Inside the thin steel cup of a strain wave gear, eight M10 screws on a 50 mm circle clamp the cup's boss to the output hub of a robot's shoulder, and this part lies between their heads and the boss. The boss is 64 mm across with a 32 mm bore; with its inner face as datum, the hub's pilot, 31.98 mm across, stands 2 mm proud, and the gear's fast-turning wave generator begins 20 mm away, which must also leave room for heads 10 mm high and 16 mm across. The joint passes 530 N m in use, the gear itself can give 802 N m, and 100 of these are made a year.

To hold the gear's own peak by friction, each screw must pull 802 / (8 x 0.15 x 0.025 m) = 27 kN. Under a 16 mm head over an 11 mm hole that is at least 27,000 / 106 mm² = 255 MPa, too near the yield of aluminium, so the ring is turned from C45 steel.

One ring instead of eight washers joins the pressure of the heads into a band round the boss, and it can't be left out at one screw. It is as wide as the boss, 64 mm, and 4 mm thick, which leaves 6 mm between the heads and the wave generator. The 32.1 mm bore drops over the hub's pilot, so the ring centres itself while the screws go in.

The holes come within 1.5 mm of the outer edge, and the heads overhang that edge by 1 mm. The screw circle and the boss leave no more.

The model, in CadQuery:

```python
"""Shoulder cup ring. The screw heads bear on its face at z = 0; its chamfered face, at z = 4, lies on the boss's inner face."""

import cadquery as cq

CUP_RING_T = 4
BOSS, BORE, PCD, M = 64, 32, 50, 10
CLEAR = {2.5: 2.9, 3: 3.4, 4: 4.5, 5: 5.5, 6: 6.6, 8: 9, 10: 11}

result = (
    cq.Workplane("XY")
    .circle(BOSS / 2)
    .circle((BORE + 0.1) / 2)
    .extrude(CUP_RING_T)
    .faces(">Z")
    .edges()
    .chamfer(0.5)
    .faces(">Z")
    .workplane()
    .polarArray(PCD / 2, 0, 360, 8)
    .hole(CLEAR[M])
)
```
